This is the lower side of a rooftop blower's spiral casing; it carries the inlet bell and passes the weight of everything above, including an 84 kg motor unit, to a round neck below. Measured from the shaft axis with the outlet toward -x, the spiral wall's outer face has flats at y = -440, x = 375, y = 310 and x = -245 mm, joined by outside radii of 405, 340 and 275, while the outlet ends at x = -300 and its inner side has its outer face at y = -84. The neck's flange is 480 mm across and is bolted from below into eight M10 weld nuts (12.5 mm collars) on this plate's upper face, evenly spaced on a 440 circle with the first on the x axis, the bell's flange is flat from 334 to 376 mm with six M5 bolts on 352, a 44 mm drain coupling must clear the neck, the oily air presses with up to 2.3 kPa, and 120 are needed a year.

The outline is an irregular spiral with several hole patterns, all in one plane, so I laser cut it from 3 mm mild steel. It is painted after the casing is welded, against the oily air.

- **Edge:** it stands 2 mm outside the wall all round, which leaves a step for the outside weld.
- **Opening, 336 mm:** the bell's body passes it, and its flat flange seals on the plate around it.
- **Bell threads:** six M5 are tapped straight into the plate. Even over the whole opening, 2.3 kPa x 0.0887 m² = 204 N, or 34 N a bolt, which 3 mm of thread holds easily.
- **Neck:** eight 12.6 mm holes on the 440 circle locate the weld nuts by their collars.
- **Drain:** a 30 mm hole at x = 100, y = 250 lets out oil that the wheel throws from the air. It lies 269 mm from the axis, so the coupling clears the neck's flange by 269 - 22 - 240 = 7 mm.

The part in build123d (millimetres):

```python
"""Scroll floor. The lower plate, with a plugged drain for the oil that the wheel throws out of the air."""

from math import cos, radians, sin
from build123d import *

DRAIN_HOLE = 30
SCROLL_T = 3
SCROLL_RIM = 2
SCROLL_FRONT, SCROLL_STEP, SCROLL_R = 440, 65, 402  # a three-arc spiral that loses one step each quarter turn
SCROLL_RIGHT, SCROLL_BACK, SCROLL_LEFT = (SCROLL_FRONT - k * SCROLL_STEP for k in (1, 2, 3))
OUTLET_X, OUTLET_W = -300, 350
OUTLET_Y = -SCROLL_FRONT + SCROLL_T + OUTLET_W / 2
RING_CIRCLE = 440
RING_BOLTS = 8
SCROLL_DRAIN_AT = (100, 250)
BELL_OPENING = 336
BELL_BOLTS = (6, 352)
WELD_NUT_HOLE = 12.6
CUT = Mode.SUBTRACT


def polar(radius, angle):
    return radius * cos(radians(angle)), radius * sin(radians(angle))


def ring_of(count, circle, start=0):
    return [polar(circle / 2, start + k * 360 / count) for k in range(count)]


def outline(plane, corners):
    """A face through corners (u, v) or (u, v, radius)."""
    with BuildSketch(plane) as sketch:
        Polygon(*[c[:2] for c in corners], align=None)
        for u, v, radius in (c for c in corners if len(c) == 3):
            fillet(sketch.vertices().sort_by_distance((u, v, 0))[0], radius)
    return sketch.sketch


def circles(plane, places, d):
    with BuildSketch(plane) as sketch:
        with Locations(*places):
            Circle(d / 2)
    return sketch.sketch


def drill(plane, places, d, reach=10):
    """Round holes through all that lies within reach of the plane."""
    extrude(circles(plane, places, d), reach, both=True, mode=CUT)


def spiral(grow, radius):
    """Corners of the scroll, from the outlet round to the cutoff."""
    front, right, back, left = (size + grow for size in (SCROLL_FRONT, SCROLL_RIGHT, SCROLL_BACK, SCROLL_LEFT))
    return [(OUTLET_X, -front), (right, -front, radius), (right, back, radius - SCROLL_STEP), (-left, back, radius - 2 * SCROLL_STEP),
            (-left, OUTLET_Y + OUTLET_W / 2 + SCROLL_T + grow)]


def scroll_side(opening):
    corners = spiral(SCROLL_RIM, SCROLL_R + SCROLL_T + SCROLL_RIM)
    extrude(outline(Plane.XY, [*corners, (OUTLET_X, corners[-1][1])]), SCROLL_T)
    drill(Plane.XY, [(0, 0)], opening)
    drill(Plane.XY, ring_of(RING_BOLTS, RING_CIRCLE), WELD_NUT_HOLE)


with BuildPart() as piece:
    scroll_side(BELL_OPENING)
    drill(Plane.XY, ring_of(*BELL_BOLTS), 5)
    drill(Plane.XY, [SCROLL_DRAIN_AT], DRAIN_HOLE)

result = piece.part
```
